A motor's wires meet on this insulating block, where the fitter also reverses the rotation by turning two brass links through 90 degrees. The links have holes 18 mm apart, are 8 mm wide and rest on 3.2 mm nuts. They join M4 studs in two rows of three, whose hexagon heads are 7 mm across flats and 2.8 mm thick. From the block's centre on the earthed steel floor, two earthed M4 screws with 8 mm heads stand 9 mm to each side, on the line midway between the rows. Neighbouring studs differ by up to about 350 V and carry up to 12 A, in a warm box. Other parts leave 30 mm to each side and 18 mm to front and back. Plan for 50,000 a year.

The links must fit both ways round, so the six studs stand on a square grid of 18 mm. The block is pressed from phenolic, which keeps its shape under tight nuts and warm terminals.

- It measures 50 × 32 mm and is 13.5 mm high without its ribs.
- Hexagonal pockets from below, narrowing from 7.4 to 7.1 mm across flats, stop the studs turning. They are 9.5 mm deep, so the heads hang 6.7 mm above the earthed floor, with 4 mm of phenolic clamped above them.
- The two fixing screws sit in wells, on a seat 5 mm above the floor. Their heads end 5.4 mm below the top, which lengthens the path from the live nuts.
- Ribs 2.5 mm high run between the studs and lengthen the surface path. They end 0.7 mm below the links, so the links can lie either way.
- Sides and pockets are drafted to leave the mould.

CAD program (CadQuery, mm):

```python
"""Terminal block. Six studs on a square grid, so that the links can be turned to reverse the motor"""

import math

import cadquery as cq

BLOCK_W = 50
BLOCK_D = 32
BLOCK_H = 13.5
STUD_PITCH = 18
POCKET_H = 9.5
BLOCK_SEAT = 5
BLOCK_RIB = 2.5
M4_HOLE = 4.5

outline = cq.Sketch().rect(BLOCK_W, BLOCK_D).vertices().fillet(3)
block = cq.Workplane("XY").placeSketch(outline).extrude(BLOCK_H, taper=1.5)

# ribs lengthen the creepage between the studs, and pass under the links
top = cq.Workplane("XY", origin=(0, 0, BLOCK_H))
long_rib = top.rect(BLOCK_W - 2, 2).extrude(BLOCK_RIB, taper=3)
cross_ribs = (
    top.rarray(STUD_PITCH, STUD_PITCH, 2, 1)
    .rect(2, BLOCK_D - 2)
    .extrude(BLOCK_RIB, taper=3)
)
block = block.union(long_rib.union(cross_ribs))

pockets = (
    cq.Workplane("XY")
    .rarray(STUD_PITCH, STUD_PITCH, 3, 2)
    .polygon(6, 2 * 3.7 / math.cos(math.pi / 6))
    .extrude(POCKET_H, taper=1)
)
block = block.cut(pockets)

seat_depth = BLOCK_H + BLOCK_RIB - BLOCK_SEAT
seat = cq.Solid.makeCone(4.6 - seat_depth * math.tan(math.radians(1.5)), 4.6, seat_depth)
seats = (
    cq.Workplane("XY", origin=(0, 0, BLOCK_SEAT))
    .rarray(STUD_PITCH, STUD_PITCH, 2, 1)
    .eachpoint(lambda loc: seat.moved(loc), True)
)
block = block.cut(seats)

stud_hole = cq.Solid.makeCone(2.2, 2.1, BLOCK_H - POCKET_H)
stud_holes = (
    cq.Workplane("XY", origin=(0, 0, POCKET_H))
    .rarray(STUD_PITCH, STUD_PITCH, 3, 2)
    .eachpoint(lambda loc: stud_hole.moved(loc), True)
)
block = block.cut(stud_holes)

screw_hole = cq.Solid.makeCone(M4_HOLE / 2, M4_HOLE / 2 + 0.1, BLOCK_SEAT)
screw_holes = (
    cq.Workplane("XY")
    .rarray(STUD_PITCH, STUD_PITCH, 2, 1)
    .eachpoint(lambda loc: screw_hole.moved(loc), True)
)
block = block.cut(screw_holes)

result = block
```
